- Ten a year, for the free-swinging hip joints of a leg exoskeleton.
- The axle turns with the thigh in two bearings, keeps the thigh square to the joint and carries an angle sensor's magnet.
- Datum: the inner cheek's face toward the thigh is 0; outward is positive.
- Bearings 8 x 16 x 5 lie at -5 to 0 and 11 to 16. Only their inner rings, 10.6 mm outside, may be touched.
- The thigh's nylon tongue lies from 0.5 to 10.5. A 6 mm pin passes through it 30 mm from the axis.
- An M5 x 12 screw with a 10 x 1 washer holds the outer bearing from outside.
- The magnet is 6 mm across and 2 thick. Its free face belongs at -7.5, facing the sensor.
- Load: 125 N across the axis, through 130 degrees of swing.

Nearly every feature lies on one axis, so the axle is turned, 23.2 mm long. Stainless 303 cuts cleanly and is close to non-magnetic, which suits a magnet seated in its end.

Nylon creeps under a clamped joint, so the bearing stack contains none. The washer presses the outer bearing's inner ring against a steel shoulder, and the axle ends 0.3 mm short of the ring so that the washer really bears on it. The shoulders are 10.5 mm across and stay on the inner rings. Both journals are 7.99 mm, a sliding fit.

A plain shaft in nylon could tilt. A 12 mm pilot therefore centres the tongue, and a 29 x 3 mm flange holds it square. Three M3 threads on a 22 mm circle let screws draw the tongue onto the flange and turn the axle with the leg. The flange stays clear of the pin at 30 mm. The M5 thread is 12 mm deep, and the magnet sits in a 6.1 mm pocket.

CAD program (FreeCAD, mm):

```python
"""Hip axle. Z = -8 here is the brief's 0; outward is positive in both."""

import math
import FreeCAD as App
import Part
from FreeCAD import Vector

EDGE = 0.3  # chamfer of turned edges
SLIP = 0.03  # off a shaft that slides into its bore
DISC_T = 7
INNER_DISC_Z, OUTER_DISC_Z = -15, 3  # the face of each that is nearer the wearer
TONGUE_GAP = 0.5
HIP_BEARING = (8, 16, 5)  # 688
AXLE_D, AXLE_SHOULDER_D, AXLE_PILOT_D, AXLE_FLANGE, AXLE_TAP = 7.99, 10.5, 12, (29, 3), 12  # g6 in both bearings
AXLE_SCREW_R = 11
AXLE_SCREWS = 3
MAGNET_D, MAGNET_T, MAGNET_REACH = 6, 2, 0.5  # it stands so far out of the inner cheek, toward the sensor
CLEVIS_Z = INNER_DISC_Z + DISC_T
AXLE_FOOT = INNER_DISC_Z - MAGNET_REACH
AXIS = [(0, 0)]


def polar(r, angle):
    return r * math.cos(math.radians(angle)), r * math.sin(math.radians(angle))


def around(r, count, first=0):
    return [polar(r, first + 360 * k / count) for k in range(count)]


def hole(shape, d, z0, z1, spots):
    """A hole from z0 to z1."""
    for x, y in spots:
        shape = shape.cut(Part.makeCylinder(d / 2, abs(z1 - z0), Vector(x, y, min(z0, z1))))
    return shape


def tapped_hole(shape, m, pitch, z, way, depth, spots):
    """A blind thread with the tap drill's run-out and point below it."""
    core, end = m - pitch, z + way * (depth + 3 * pitch)
    shape = hole(shape, m, z, z + way * depth, spots)
    shape = hole(shape, core, z, end, spots)
    for x, y in spots:
        shape = shape.cut(Part.makeCone(core / 2, 0, 0.3 * core, Vector(x, y, end), Vector(0, 0, way)))
    return shape


def chamfered(corners, size=EDGE):
    """A half section (diameter, z), counter-clockwise, as (radius, z) with its outside corners broken."""
    points, out = [Vector(d / 2, z, 0) for d, z in corners], []
    for a, b, c in zip(points[-1:] + points[:-1], points, points[1:] + points[:1]):
        square = (b - a).normalize().cross((c - b).normalize()).z > 0.99
        cut = square and b.x > 0 and min((b - a).Length, (c - b).Length) > 2.4 * size
        out += [b + (a - b).normalize() * size, b + (c - b).normalize() * size] if cut else [b]
    return [(round(p.x, 4), round(p.y, 4)) for p in out]


def turned(section):
    points = [Vector(r, 0, z) for r, z in section]
    face = Part.Face(Part.makePolygon(points + points[:1]))
    return face.revolve(Vector(0, 0, 0), Vector(0, 0, 1), 360)


AXLE_SPOTS = around(AXLE_SCREW_R, AXLE_SCREWS)
AXLE_END, HIP_TONGUE = OUTER_DISC_Z + HIP_BEARING[2] - 0.3, (CLEVIS_Z + TONGUE_GAP, OUTER_DISC_Z - TONGUE_GAP)
AXLE_FLANGE_Z = HIP_TONGUE[1] - AXLE_FLANGE[1]
AXLE_SECTION = chamfered([(0, AXLE_FOOT + MAGNET_T), (MAGNET_D + 0.1, AXLE_FOOT + MAGNET_T), (MAGNET_D + 0.1, AXLE_FOOT), (AXLE_D, AXLE_FOOT), (AXLE_D, CLEVIS_Z), (AXLE_SHOULDER_D, CLEVIS_Z),
                          (AXLE_SHOULDER_D, HIP_TONGUE[0]), (AXLE_PILOT_D - SLIP, HIP_TONGUE[0]), (AXLE_PILOT_D - SLIP, AXLE_FLANGE_Z), (AXLE_FLANGE[0], AXLE_FLANGE_Z), (AXLE_FLANGE[0], HIP_TONGUE[1]),
                          (AXLE_SHOULDER_D, HIP_TONGUE[1]), (AXLE_SHOULDER_D, OUTER_DISC_Z), (AXLE_D, OUTER_DISC_Z), (AXLE_D, AXLE_END), (0, AXLE_END)])

axle = turned(AXLE_SECTION)
axle = tapped_hole(axle, 5, 0.8, AXLE_END, -1, AXLE_TAP, AXIS)
axle = hole(axle, 3, AXLE_FLANGE_Z, HIP_TONGUE[1], AXLE_SPOTS)

result = axle.removeSplitter()
Part.show(result)
```
